This is the rotating forearm of a hanging cutting robot, between its roll bearing and the wrist unit. Datum: the bearing's front face on the roll axis; x forward, y sideways, z up.

Rear: the bearing's inner ring, bore 80, is clamped by ten M5 x 50 on a 97 circle, together with a hollow spindle and a ring gear behind it, 38.5 in all. A shaft seal runs just in front, on a thin stainless sleeve pressed over a 110 mm journal. A fixed pipe, 55 across, enters along the axis to x 96; wrist cables lie round it, in a liner of 71.8.

Front: the wrist unit bolts on at x 391 with M6 at (y −29, z ±56) and (−116, ±46). Two 6 mm dowels stand out of it by 9 mm at (−117, 0) and (−32, −42). Two motors stick back from it by 130 mm, 60 square at their 8 mm flange and octagonal behind it, 58 across flats, centred at (−71, 30.5) and (−75, −30.5). They go in with the unit.

Lines from the pipe leave forward past the wrist unit, whose edge lies at y −19. The motors need access from the −y side.

Load: 20 kg at x 823 and 6 kg at x 650, doubled for acceleration. Its weight burdens the shoulder. Dust and spatter; 400 a year.

Low weight and a closed shape with two rooms point to a cored casting: A356, sand cast, aged to T6 and milled from three sides. A welded box would distort at the bearing seat.

A floor at y −38 divides the body. The lines run on its +y side, where the casting slopes open toward the front. The motors lie in a bay on the other side, open at a flat rim for a cover. Walls are about 7 to 8 mm round the lines, and thicker beside the motors.

The load gives 2 × 9.81 × (20 × 0.823 + 6 × 0.65) = 400 N m at the bearing. The worst M5 sees 4 × 400 / (10 × 0.097) = 1.65 kN, and about 2 kN with the forearm's own weight, well within its preload.

A spigot 8 mm long centres the bearing, and a groove in it takes an O-ring. A bulkhead with a 60 mm bore leaves the pipe 2.5 mm all round.

The motors pass the front window with 1.5 mm at the sides. Cast faces vary more than that, so window, bay sides and bulkhead bore are cored with stock and milled.

The part in CadQuery (millimetres):

```python
"""Forearm. The origin lies on the roll axis, 212 behind the bearing's front face; x, y and z point as in the brief."""

import math
import cadquery as cq

DRAFT = math.tan(math.radians(1.3))
PITCH = {4: 0.7, 5: 0.8, 6: 1.0}
CLEAR = {6: 6.6}
POINT = math.tan(math.radians(20))
LEAD, LONG_LEAD = 0.5, 1  # lead-in chamfers; the long one for seals, sleeves and seats that are entered blind
SHIM = 0.5  # the middle of a set of shims in steps of 0.02, from which the fitter takes the one that sets a mesh
WAYS = {"+X": (1, 0, 0), "-X": (-1, 0, 0), "+Y": (0, 1, 0), "-Y": (0, -1, 0), "+Z": (0, 0, 1), "-Z": (0, 0, -1)}


def facing(way, x=0, y=0, z=0):
    """The plane through a point that looks that way; its first axis is X, or Y where it looks along X."""
    return cq.Plane(origin=(x, y, z), xDir=(0, 1, 0) if way[1] == "X" else (1, 0, 0), normal=WAYS[way])


def polar(r, angle):
    return r * math.cos(math.radians(angle)), r * math.sin(math.radians(angle))


def circle_of(count, diameter, start=0):
    return [polar(diameter / 2, start + 360 * k / count) for k in range(count)]


def mirrored(half):
    """An outline from its half on the positive side of the first axis."""
    return (*half, *((u, -v, *r) for u, v, *r in reversed(half) if v))


def rounded_path(corners, inset=0.0):
    """Corners (u, v, radius) as (start, middle, end) of each corner's arc, counter-clockwise, moved in by inset."""
    points = [cq.Vector(c[0], c[1]) for c in corners]
    if sum(a.cross(b).z for a, b in zip(points, points[1:] + points[:1])) < 0:
        return rounded_path(corners[::-1], inset)
    path = []
    for k, (_, _, radius) in enumerate(corners):
        into, out = (points[k] - points[k - 1]).normalized(), (points[(k + 1) % len(points)] - points[k]).normalized()
        turn = math.atan2(into.cross(out).z, into.dot(out))
        inward = (cq.Vector(-into.y, into.x) + cq.Vector(-out.y, out.x)).normalized()
        at = points[k] + inward * (inset / math.cos(turn / 2))
        r = max(radius - math.copysign(1, turn) * inset, 0.5) if radius else 0
        reach = r * abs(math.tan(turn / 2))
        path.append((at - into * reach, at + inward * math.copysign(r / math.cos(turn / 2) - r, turn), at + out * reach))
    return path


def outline(plane, corners, inset=0.0):
    path = rounded_path(corners, inset)
    start = path[0][0]
    sketch = cq.Workplane(plane).moveTo(start.x, start.y)
    for (a, m, b), (c, _, _) in zip(path, path[1:] + path[:1]):
        if (a - b).Length > 1e-6:
            sketch = sketch.threePointArc(m, b)
        if (b - c).Length > 1e-6:
            sketch = sketch.lineTo(c.x, c.y)
    return sketch.close()


def upright(points, high=100):
    """A prism along Z, to both sides of the XY plane."""
    return cq.Workplane("XY").polyline(points).close().extrude(high, both=True)


def turned(profile):
    """Revolves a profile of (x, diameter) about the roll axis."""
    return cq.Workplane("XY").polyline([(x, d / 2) for x, d in profile]).close().revolve(360, (0, 0, 0), (1, 0, 0))


def rod(d, start, end):
    return cq.Workplane(facing("+X", start)).circle(d / 2).extrude(end - start)


def holes(plane, spots, d, depth, core=0, beyond=0):
    """Like holes that run into a piece from a plane, against its normal; a core is drilled beyond their depth."""
    profile = [(0, 0), (d / 2, 0), (d / 2, -depth)]
    if core:
        deep = depth + beyond
        profile += [(core / 2, -depth), (core / 2, -deep), (0, -deep - core / 2 * POINT)]
    else:
        profile += [(0, -depth)]
    cutter = cq.Workplane("XZ").polyline(profile).close().revolve(360, (0, 0, 0), (0, 1, 0)).val()
    return cq.Workplane(plane).pushPoints(spots).eachpoint(lambda loc: cutter.moved(loc), True)


def tapped(plane, spots, size, length, grip):
    """Blind threads for screws whose heads seat grip above the plane."""
    pitch = PITCH[size]
    return holes(plane, spots, size, math.ceil(length - grip + 2 * pitch), round((size - pitch) * 20) / 20, 3 * pitch)


MARK_DEEP = 0.8
GROOVE_WIDE, GROOVE_DEEP = 2.7, 1.55
STOCK = 3  # on machined faces of castings


def roofed(x, span=260):
    """Leaves stock on a face, with draft to both sides of the parting."""
    return upright([(x, 0), (x + span * DRAFT, span), (x - 76, span), (x - 76, -span), (x + span * DRAFT, -span)], 400)


J4_BORE, J4_WIDE, J4_COUNT, J4_CIRCLE = 80, 22, 10, 97  # RU124G
PLATE_THICK = 14
CASE_FRONT = 235
J4_SEAT = 212
J4_SEAL = 110
SPINDLE_BORE = 72
PIPE_D = 55
SPINDLE_FLANGE, SPINDLE_LONG, RING_WEB = 10, 74, 6
LINER_LONG = 130  # the cables slide on it as J4 turns; it lies between a shoulder of the spindle and one of the forearm
LINER_LAND, LINER_TOP = SPINDLE_BORE - 1.5, SPINDLE_LONG - 4
LINER_SEAT = LINER_LONG + 0.2 - LINER_TOP - J4_WIDE  # depth in the forearm
GLAND_START = 2.5
FORE_FROM, FORE_BAY, BAY_END, FORE_END = CASE_FRONT + 2, 310, 585, 603
FORE_HALF, FORE_LEFT, FORE_RIM, FORE_OUT, FORE_WALL, MOUTH_AT = 72, 62, -100, -127, 7, -19
BAY_FLOOR, BAY_HALF, BULKHEAD, PIPE_WAY = -38, 61, (296, 308), PIPE_D + 5
WINDOW_SPAN, WINDOW_HALF, WINDOW_DEEP, BAY_CUT_DEEP = (-107.5, -39), 62, 32, 48
WINDOW_WIDE, WINDOW_AT, WINDOW_R = WINDOW_SPAN[1] - WINDOW_SPAN[0], sum(WINDOW_SPAN) / 2, 6.5
BAY_CUT_FROM, BAY_CUT_D = 462, 20
FORE_FRONT, FORE_BACK = facing("+X", FORE_END), facing("-X", J4_SEAT)
NOSE_OUTER_SPOTS = [(-116, 46), (-116, -46)]
NOSE_INNER_SPOTS = [(-29, 56), (-29, -56)]
NOSE_DOWEL_SPOTS = [(-117, 0), (-32, -42)]  # through the motor plate into the forearm
CLIP_X = 408
CLIP_D = 12
RIM_FACE = facing("-Y", y=FORE_RIM)
LINER_CORE, LINER_WALL = SPINDLE_BORE - 6, FORE_FROM + 20 - J4_SEAT  # the cored hole that runs forward from the bearing, and how deep it is bored out
COVER_SPOTS = [(302, 34), (302, -34), *((x, k * 65.4) for x in (351, 438, 525) for k in (1, -1))]


def fore_section(half, out, shoulder):
    """Across the forearm: y, z and the radius of each corner; shoulder is where the top turns down toward the wrist side."""
    return mirrored(((FORE_LEFT, half - 42, 12), (FORE_LEFT - 40, half - 22 * DRAFT, 12), (0, half, 0), (shoulder[0], half + shoulder[0] * DRAFT, 14), (out, shoulder[1], 20)))


FULL_SECTION = fore_section(FORE_HALF, FORE_OUT, (-112, 46))
FORE_STATIONS = ((FORE_FROM - 5, fore_section(68, -68, (-32, 30))), (FORE_FROM + 16, fore_section(68, -69, (-33, 30))), (FORE_BAY, FULL_SECTION), (FORE_END + STOCK + 2, FULL_SECTION))
BAY = mirrored(((BULKHEAD[1], 28, 10), (330, 52, 20), (440, 54, 20), (BAY_CUT_FROM, BAY_HALF - STOCK, 20), (BAY_END - 2, BAY_HALF - STOCK, 4)))
CHANNEL = mirrored(((FORE_LEFT - FORE_WALL, 27, 6), (19, 64, 6), (BAY_FLOOR + FORE_WALL, 63, 6)))


def fore_body(stations, inset=0.0):
    wires = [outline(facing("+X", x), corners, inset).val() for x, corners in stations]
    return cq.Workplane(obj=cq.Solid.makeLoft(wires, True))


def fore_pattern():
    return (
        fore_body(FORE_STATIONS)
        .cut(upright([(FORE_END + 9, MOUTH_AT - 6), (520, FORE_LEFT + 3), (700, FORE_LEFT + 3), (700, MOUTH_AT - 6)]))
        .cut(upright([(200, FORE_RIM - 2), (BAY_END - 2.5, FORE_RIM - 2), (BAY_END - 1.5, -140), (200, -140)]))
        .cut(upright([(FORE_END + 6, 0), (FORE_END + 6 - 200 * DRAFT, -200), (700, -200), (700, 0)]))
        .cut(roofed(FORE_FROM - 4))
        .union(rod(J4_SEAL + 2 * STOCK, J4_SEAT - 14, FORE_FROM))
        .cut(roofed(J4_SEAT - 12))
    )


def fore_room():
    bay = cq.Solid.makeLoft([outline(facing("-Y", y=y), BAY, -DRAFT / 2 * (BAY_FLOOR - y)).val() for y in (BAY_FLOOR, -112)], True)
    passage = (
        cq.Workplane(facing("+X", BULKHEAD[0] - 6))
        .center(-67, 0)
        .rect(44, 44)
        .extrude(BULKHEAD[1] - BULKHEAD[0] + 14)
        .edges("|X")
        .fillet(8)
    )
    window = (
        cq.Workplane(facing("+X", BAY_END - 8))
        .center(WINDOW_AT, 0)
        .rect(WINDOW_WIDE - 2 * STOCK, 2 * (WINDOW_HALF - STOCK))
        .extrude(FORE_END - BAY_END + 20)
        .edges("|X")
        .fillet(WINDOW_R - STOCK)
    )
    bosses = (
        cq.Workplane(facing("+X", FORE_END - 30))
        .pushPoints([(y, math.copysign(53, z)) for y, z in NOSE_INNER_SPOTS])
        .rect(17, 40)
        .extrude(44)
        .edges("|X")
        .fillet(6)
    )
    return (
        fore_body(((FORE_FROM + 18, FORE_STATIONS[1][1]), (BULKHEAD[0], fore_section(70, -100, (-80, 42)))), FORE_WALL + 1)
        .union(rod(LINER_CORE, J4_SEAT - 20, FORE_FROM + 20))
        .union(rod(PIPE_WAY - 2 * STOCK, BULKHEAD[0] - 1, BULKHEAD[1] + 1))
        .union(passage)
        .union(outline(facing("+X", BULKHEAD[1]), CHANNEL).extrude(FORE_END + 12 - BULKHEAD[1]))
        .union(cq.Workplane(obj=bay))
        .union(window)
        .cut(bosses)
    )


part = fore_pattern().cut(fore_room())

# machined faces
part = part.cut(cq.Workplane(FORE_FRONT).rect(1600, 1600).extrude(60))
part = part.cut(cq.Workplane(RIM_FACE).center((270 + BAY_END) / 2, 0).rect(BAY_END - 270, 180).extrude(60))

# spigot and journal, with the groove of an O-ring
spigot, journal = J4_BORE - 0.02, J4_SEAL - 0.02
part = part.cut(turned([
    (J4_SEAT - 40, 0), (J4_SEAT - 8, 0), (J4_SEAT - 8, spigot - 2 * LONG_LEAD), (J4_SEAT - 8 + LONG_LEAD, spigot), (J4_SEAT, spigot),
    (J4_SEAT, journal - 2 * LONG_LEAD), (J4_SEAT + LONG_LEAD, journal), (FORE_FROM, journal), (FORE_FROM, 240), (J4_SEAT - 40, 240),
]))
groove_end, groove_root = J4_SEAT - GLAND_START, J4_BORE - 2 * GROOVE_DEEP
part = part.cut(turned([
    (groove_end - GROOVE_WIDE, groove_root), (groove_end, groove_root), (groove_end, J4_BORE), (groove_end - GROOVE_WIDE, J4_BORE),
]))

# seat of the liner, with a lead-in at its mouth, and the way of the pipe
part = part.cut(turned([
    (J4_SEAT - 8, 0), (J4_SEAT - 8, SPINDLE_BORE + 2 * LEAD), (J4_SEAT - 8 + LEAD, SPINDLE_BORE),
    (J4_SEAT + LINER_SEAT, SPINDLE_BORE), (J4_SEAT + LINER_SEAT, 0),
]))
part = part.cut(rod(LINER_LAND, J4_SEAT, J4_SEAT + LINER_WALL))
part = part.cut(rod(PIPE_WAY, BULKHEAD[0] - 1, BULKHEAD[1] + 1))

# motor window and bay cuts
part = part.cut(
    cq.Workplane(FORE_FRONT)
    .center(WINDOW_AT, 0)
    .rect(WINDOW_WIDE, 2 * WINDOW_HALF)
    .extrude(-WINDOW_DEEP)
    .edges("|X")
    .fillet(WINDOW_R)
)
part = part.cut(
    cq.Workplane(RIM_FACE)
    .pushPoints([((BAY_END - 1 + BAY_CUT_FROM) / 2, k * (BAY_HALF - BAY_CUT_D / 2)) for k in (1, -1)])
    .slot2D(BAY_END - 1 - BAY_CUT_FROM, BAY_CUT_D)
    .extrude(-BAY_CUT_DEEP)
)

# screw and dowel holes
part = part.cut(tapped(FORE_BACK, circle_of(J4_COUNT, J4_CIRCLE, 180 / J4_COUNT), 5, 50, J4_WIDE + SPINDLE_FLANGE + SHIM + RING_WEB))
part = part.cut(tapped(FORE_FRONT, NOSE_INNER_SPOTS, 6, 45, PLATE_THICK + 18))
part = part.cut(holes(facing("-X", BAY_END), NOSE_OUTER_SPOTS, CLEAR[6], FORE_END - BAY_END))
part = part.cut(holes(FORE_FRONT, NOSE_DOWEL_SPOTS, 6.02, 32 - 9 - PLATE_THICK + 1, 5.8, 2))
part = part.cut(tapped(RIM_FACE, COVER_SPOTS, 4, 16, 7))
part = part.cut(holes(facing("-Y", CLIP_X, BAY_FLOOR), [(0, -CLIP_D - 2)], 5, FORE_WALL))
for way, k in (("+Z", 1), ("-Z", -1)):  # for the user's hose clamps
    part = part.cut(holes(facing(way, 520, 10, k * FORE_HALF), [(0, 0)], 6, 12))

# mastering notch; the two notches of a wrist axis line up at its zero
part = part.cut(
    cq.Workplane("XY", origin=(FORE_FROM, 0, 61))
    .polyline([(MARK_DEEP, 0), (0, MARK_DEEP), (0, -MARK_DEEP)])
    .close()
    .extrude(72 - 61)
)

result = part
```
